- Inside the housing of a lid press, this piece holds the bought slide that pushes lids onto paper cups.
- Datum: the press head's vertical axis, at deck level.
- The slide's flat back stands 135 mm behind the axis. It has two M5 threads on the centreline, 283 and 363 mm up, and its body spans 244 to 402 mm, with its motor below that. The screws come from behind.
- The housing's 2 mm steel side walls have their inner faces 113 mm either side of the centreline, and welding to them is possible. They start to curve into the roof 449 mm up.
- The head pushes down with up to 150 N on the axis, so the slide tries to tip off its seat.
- Indoors, some steam.
- 200 a year.

The push acts 135 mm in front of the seat: 150 x 0.135 = 20 Nm. Over screws 80 mm apart that is a pull of 253 N at the middle of a plate held at its sides, 226 mm apart, so it bends with 253 x 0.226 / 4 = 14.3 Nm.

I count only a strip 80 mm high, less the 5.5 mm screw hole. At 4 mm thick its section modulus is 199 mm³ and the stress 72 MPa. At the housing's own 2 mm it would be 288 MPa, above S235's 235 MPa yield. So the plate is 4 mm S235.

It is a laser-cut rectangle, 226 mm wide to meet both walls, with two clearance holes. It runs from 230 to 419 mm up: it backs the whole slide body and ends 30 mm below the curve of the roof. It is welded in, then powder-coated.

CAD program (CadQuery, mm):

```python
"""Press bulkhead."""

import cadquery as cq

CLEAR = {2.5: 2.9, 3: 3.4, 4: 4.5, 5: 5.5, 6: 6.6, 8: 9}
SHEET = 2
SLIDE_H = 45
SLIDE_REACH = 90
PRESS_DROP = 80
ARM_DROP = 33
PRESS_W = 230
PRESS_H = 469
PRESS_HEAD_Z = 330
BULKHEAD_T = 4
PRESS_LIFT = (-SLIDE_REACH - SLIDE_H, 0, PRESS_HEAD_Z + ARM_DROP)


def slide_screws(stroke):
    return [(0, PRESS_LIFT[2]), (0, PRESS_LIFT[2] - stroke)]


bottom, top = 230, PRESS_H - 50

bulkhead = (
    cq.Workplane("YZ", origin=(PRESS_LIFT[0] - BULKHEAD_T, 0, 0))
    .moveTo(0, (bottom + top) / 2)
    .rect(PRESS_W - 2 * SHEET, top - bottom)
    .pushPoints(slide_screws(PRESS_DROP))
    .circle(CLEAR[5] / 2)
    .extrude(BULKHEAD_T)
)

result = bulkhead
```
